Pressing on the floor, this lever throws a 16 g toy backward over its tail. Datum: floor z 0, x rearward, y to the right of the middle.

- Pivot: two forks at x 17.1, z 9.5, open at the top, slots 2.2 wide; walls 1.2 thick, inner faces at y ±4.4. A rib of the shell, at y 0 with its foot at z 11.2, keeps the hub down in them.
- Link: a 1.4 pin at y 2.4 to 4.4, at rest at x 19.74, z 13.27. It moves 5.8 forward, and that must swing the lever about 78°.
- Base: underside at z 3. The lever passes through a slot 4.8 wide, under a 24° ramp. Behind the ramp, from x 11.8 to 20.8, the slot is 8.8 wide, and there the lever is put in from above. At rest it lies under the base.
- Wheels: axle at x 0.7. The lever must touch the floor about 10 mm ahead of it, also at rest, as the front skid.

The whole 0.157 N can rest on its tip. 300,000 a year.

The link's pin is 4.6 mm from the pivot, leaning 35° rearward, so the crank passes through upright in mid-stroke and 5.8 mm of pull gives 78°.

Acetal slides well on floor and forks. The arm is 4.4 wide, to pass the slot, and thickens from 1.5 to 2.2 toward the hub, with a rib underneath. The load there is 0.157 × 26.3 = 4.1 N mm, or 4.1 / 3.55 = 1.2 MPa, so strength is no worry.

In front, an 8.4 wide paddle ends in a rounded bar 3.0 high. It fills the space between floor and base, and so carries the nose at rest. The hub is 8.4 long with 2.0 trunnions. The crank is 1.4 thick, and its 1.55 hole leaves the pin free.

The model, in CadQuery:

```python
"""Flip lever. Its origin is the pivot; x points rearward, y up and z to the toy's left. Drawn in, the bar at its tip lies against the base and is the toy's front skid."""

import math
import cadquery as cq

PLAY = 0.15  # of the link's pin in the crank's hole
GAP = 0.2  # between pieces that slide past each other
LEAD_IN = 0.25
DRAFT = 0.6  # degrees, on the paddle with its bar, and on the hub
RIM_Z = 3.0
RIB = 1.1
RECESS_HALF = 4.4
RECESS_WALL = 1.2
CASE_RAMP_ANGLE = 24
PIVOT = cq.Vector(17.1, 9.5)
KNEE, BAR_X, BAR_D = cq.Vector(0.9, 2.0), -9.2, 2.2
PADDLE_WIDTH, PADDLE_THICK, PADDLE_RIDGE, ARM_WIDTH, WRIST_THICK, ARM_THICK, ARM_RIB = 8.4, 1.3, 0.5, 4.4, 1.5, 2.2, 0.5
LEVER_HUB_D, TRUNNION_D = 3.0, 2.0
CRANK, CRANK_LEAN, CRANK_THICK, CRANK_EYE_D, LINK_PIN_D = 4.6, 35, 1.4, 3.1, 1.4


def polar(r, degrees):
    return cq.Vector(r * math.cos(math.radians(degrees)), r * math.sin(math.radians(degrees)))


def bearing(way):
    return math.degrees(math.atan2(way.y, way.x))


LINK_PIN = PIVOT + polar(CRANK, 90 - CRANK_LEAN)


def web(a, a_d, b, b_d):
    """Two discs and the web between their tangents."""
    lean = math.degrees(math.acos((a_d - b_d) / 2 / (b - a).Length))
    ahead = polar(0.5, bearing(b - a))
    left, right = polar(0.5, bearing(b - a) + lean), polar(0.5, bearing(b - a) - lean)
    start, end = a + right * a_d, b + right * b_d
    back = a + left * a_d
    return (
        cq.Workplane("XY")
        .moveTo(start.x, start.y)
        .lineTo(end.x, end.y)
        .threePointArc(b + ahead * b_d, b + left * b_d)
        .lineTo(back.x, back.y)
        .threePointArc(a - ahead * a_d, start)
        .close()
    )


knee, hub = KNEE - PIVOT, RECESS_HALF - GAP
wrist, under = knee - cq.Vector(0.3, 0), polar(ARM_RIB, CASE_RAMP_ANGLE - 90)
bar_low, bar_high = (cq.Vector(BAR_X, z) - PIVOT for z in (BAR_D / 2, RIM_Z - BAR_D / 2))

# paddle with its bar
bar_r = BAR_D / 2
top, bottom = knee.y + PADDLE_THICK / 2, knee.y - PADDLE_THICK / 2
neck = bar_high.x + math.sqrt(bar_r**2 - (top - bar_high.y) ** 2)
paddle = (
    cq.Workplane("XY")
    .moveTo(knee.x, top)
    .lineTo(neck, top)
    .threePointArc((bar_high.x, bar_high.y + bar_r), (bar_high.x - bar_r, bar_high.y))
    .lineTo(bar_low.x - bar_r, bar_low.y)
    .threePointArc((bar_low.x, bar_low.y - bar_r), (bar_low.x + bar_r, bar_low.y))
    .lineTo(bar_low.x + bar_r, bottom)
    .lineTo(knee.x, bottom)
    .close()
    .extrude(PADDLE_WIDTH / 2, both=True, taper=DRAFT)
)

# the paddle's underside is a shallow roof
eave, half = bottom + 0.1, PADDLE_WIDTH / 2 - 0.1
roof = (
    cq.Workplane("YZ", origin=(bar_low.x, 0, 0))
    .polyline([(eave, -half), (eave, half), (eave - 0.1 - PADDLE_RIDGE, 0)])
    .close()
    .extrude(knee.x - GAP - bar_low.x)
)

arm = web(wrist, WRIST_THICK, cq.Vector(0, 0), ARM_THICK).extrude(ARM_WIDTH / 2, both=True)
rib = web(wrist + under, WRIST_THICK, under * 0.5, ARM_THICK).extrude(RIB / 2, both=True)  # rib under the arm

barrel = cq.Workplane("XY").circle(LEVER_HUB_D / 2).extrude(hub, both=True, taper=DRAFT)
trunnions = (
    cq.Workplane("XY")
    .circle(TRUNNION_D / 2)
    .extrude(hub + GAP + RECESS_WALL, both=True)
    .faces("<Z or >Z")
    .chamfer(LEAD_IN)
)

# the short arm, with the hole through which the link pulls it
eye = LINK_PIN - PIVOT
crank = (
    web(cq.Vector(0, 0), LEVER_HUB_D - 2 * GAP, eye, CRANK_EYE_D)
    .moveTo(eye.x, eye.y)
    .circle((LINK_PIN_D + PLAY) / 2)
    .extrude(CRANK_THICK)
    .translate((0, 0, -hub))
)

result = paddle.union(roof).union(arm).union(rib).union(barrel).union(trunnions).union(crank)
```
